A shoulder pad has to hang from the tip of a metal spine on a worn lifting suit. This piece joins the two.

- The tip is 5.5 mm thick. A slot through it, 30 mm wide and 5 mm high, leaves a bar about 10 mm high above it.
- The bar has a slit 2.5 mm wide, so that a finished, sewn piece can be slipped on.
- The pad is 12 mm thick and 40 mm wide. It starts 9 mm ahead of the tip's rear face and runs straight for 45 mm before it bends over the shoulder. It rises 14° from square to the tip. Its middle lies 4 mm nearer the neck than the slot's.
- Pull: 150 N with the harness drawn tight, and about 470 N if someone lifts the full load with a slack belt.
- The pad must be free to tip a little on the bar.
- Make 4,000 a year, for sweat and daily flexing.

A strip of woven webbing does this with no hardware. It lies on top of the pad, turns down behind the bar, comes forward through the slot and runs on under the pad. Both legs are sewn to the pad, so they share the pull: 470 / 2 / (25 x 1.5) = 6 MPa.

The webbing is 25 mm wide, which leaves 5 mm of play in the 30 mm slot. At 1.5 mm thick it passes edgewise through the 2.5 mm slit, and then lies flat across it and can't slip out by itself.

Each leg reaches 51 mm forward, which puts 42 mm of it on the pad for stitching. It stops 3 mm short of the pad's bend, so the seam stays flat. The strip is about 115 mm long, cut to length and folded.

The model, in FreeCAD:

```python
"""Shoulder loop, in mm.

The origin is the front end of the upper leg, midway through the webbing and in line with the slot's middle. x runs back toward the tip, z up off the pad.
The tip's rear face crosses the middle of the pad's thickness at x = 51, z = -6.75.
"""

import math
import FreeCAD as App
import Part
from FreeCAD import Vector

HUB_LEAN = 9
TIP_SLOT_AT = (90, 582)
WEB_T = 1.5
CLOTH_T = 1
LAP_GAP = 0.1
PAD_FOAM = 10
PAD_TOP, PAD_RISE, PAD_ROLL, PAD_GAP = (86, 589.5), 5, 2.5, 9
PAD_WAY = [(45, -85, 120), (100, -28, 220)]  # straight, bend, radius: over the shoulder and round the chest
LOOP_W, LOOP_SHORT = 25, 3


def sin(degrees):
    return math.sin(math.radians(degrees))


def cos(degrees):
    return math.cos(math.radians(degrees))


def tan(degrees):
    return math.tan(math.radians(degrees))


PAD_T = PAD_FOAM + 2 * CLOTH_T
LOOP_REACH, LOOP_LEAN = PAD_GAP + PAD_WAY[0][0] - LOOP_SHORT, HUB_LEAN + PAD_RISE
TURN = 90 - LOOP_LEAN  # the upper bend; the lower one makes up the half turn
BEND_R = 1.5 * WEB_T  # to the middle of the webbing

# The loop's own directions, and the normal of the tip's rear face as seen from them
roll = App.Rotation(Vector(0, 1, 0), -PAD_ROLL)
along = roll.multVec(Vector(0, -cos(PAD_RISE), -sin(PAD_RISE)))
up = roll.multVec(Vector(0, -sin(PAD_RISE), cos(PAD_RISE)))
across = up.cross(along)
hub_normal = Vector(0, -cos(HUB_LEAN), sin(HUB_LEAN))
normal = Vector(hub_normal.dot(along), hub_normal.dot(across), hub_normal.dot(up))

# The upper leg runs until its bend ends just clear of the tip's rear face
pad_root = Vector(LOOP_REACH, PAD_TOP[0] - TIP_SLOT_AT[0], -(PAD_T + WEB_T) / 2)
bend_end = Vector(BEND_R * sin(TURN), 0, -BEND_R * (1 - cos(TURN)))
upper_leg = (WEB_T / 2 + LAP_GAP + normal.dot(pad_root - bend_end)) / normal.x

# Centres of the two bends
drop = PAD_T + WEB_T - 2 * BEND_R
upper = Vector(upper_leg, -LOOP_W / 2, -BEND_R)
lower = upper + Vector(drop / tan(TURN), 0, -drop)


def on_bend(centre, radius, angle):
    """A point on a bend, its angle counted from straight up toward the tip."""
    return centre + Vector(radius * sin(angle), 0, radius * cos(angle))


def web_side(radius):
    """The edges of one side of the webbing, from the upper leg's front end to the lower's."""
    a, b, c = (on_bend(upper, radius, angle) for angle in (0, TURN / 2, TURN))
    d, e, f = (on_bend(lower, radius, angle) for angle in (TURN, (TURN + 180) / 2, 180))
    first, last = Vector(0, a.y, a.z), Vector(0, f.y, f.z)
    edges = [
        Part.LineSegment(first, a).toShape(),
        Part.Arc(a, b, c).toShape(),
        Part.LineSegment(c, d).toShape(),
        Part.Arc(d, e, f).toShape(),
        Part.LineSegment(f, last).toShape(),
    ]
    return edges, first, last


outer, outer_first, outer_last = web_side(BEND_R + WEB_T / 2)
inner, inner_first, inner_last = web_side(BEND_R - WEB_T / 2)
lower_end = Part.LineSegment(outer_last, inner_last).toShape()
upper_end = Part.LineSegment(inner_first, outer_first).toShape()
profile = Part.Face(Part.Wire(outer + [lower_end] + inner[::-1] + [upper_end]))

result = profile.extrude(Vector(0, LOOP_W, 0))
Part.show(result)
```
